A diving robot is trimmed to float just light in fresh water. In sea water it gains about 0.7 kg of lift. Two equal weights, one on each side, should take up most of this and leave it slightly light.

- Mass of each: 0.25 to 0.33 kg.
- Seat: the flat top of a stainless steel 316 belly plate, 4.8 mm thick, with two M4 threads 90 mm apart, fore and aft, 135 mm from the centre line.
- Beside it: a side plate at 86 mm and a track plate at 156 mm from the centre line.
- The crew takes the weights off for fresh water and puts them back, with a hand tool.
- Always wet with sea water when in use.
- Yearly need: 200.

I want about 0.3 kg in a strip that lies low along the plate's edge. Stainless steel 316 is the plate's own metal, so the two don't corrode each other, and it needs no paint that handling would chip.

A bar of 22 x 180 mm, laser-cut from 9.53 mm plate, has 37 cm³ and weighs 0.30 kg. The stock thickness stays as it is; length and width set the mass. At 135 mm from the centre line it ends 10 mm short of the track plate.

Two drilled holes of 4.5 mm, 90 mm apart, let M4 screws through. A 14 mm screw passes the bar and has 4.5 mm left for the plate's thread, so it does not stick out below. The corners are rounded to 3 mm for the crew's hands. The edges round both faces come sharp from the laser and could cut those hands, so they are broken by 0.5 mm all round, which takes off only about 1 g. The piece is the same from both faces and both ends, so it can't be fitted wrongly.

The part in CadQuery (millimetres):

```python
"""Trim weight. One lies along each edge of the belly plate; they come off for fresh water.

The origin is the middle of its underside, 135 mm from the robot's centre line; y runs aft and z up.
"""

import cadquery as cq

SIDES = (1, -1)  # aft, fore
BLOCK = 9.53
CLEAR = {3: 3.4, 4: 4.5, 5: 5.5, 6: 6.6}
TRIM = (22, 180, BLOCK)
TRIM_PITCH = 90
TRIM_EDGE = 0.5  # broken round both faces, for the crew's hands

TRIM_HOLES = [(0, e * TRIM_PITCH / 2) for e in SIDES]

weight = (
    cq.Workplane("XY")
    .box(*TRIM, centered=(True, True, False))
    .edges("|Z")
    .fillet(3)
    .faces("|Z")
    .edges()
    .chamfer(TRIM_EDGE)
    .faces(">Z")
    .workplane(origin=(0, 0, TRIM[2]))
    .pushPoints(TRIM_HOLES)
    .hole(CLEAR[4])
)

result = weight
```
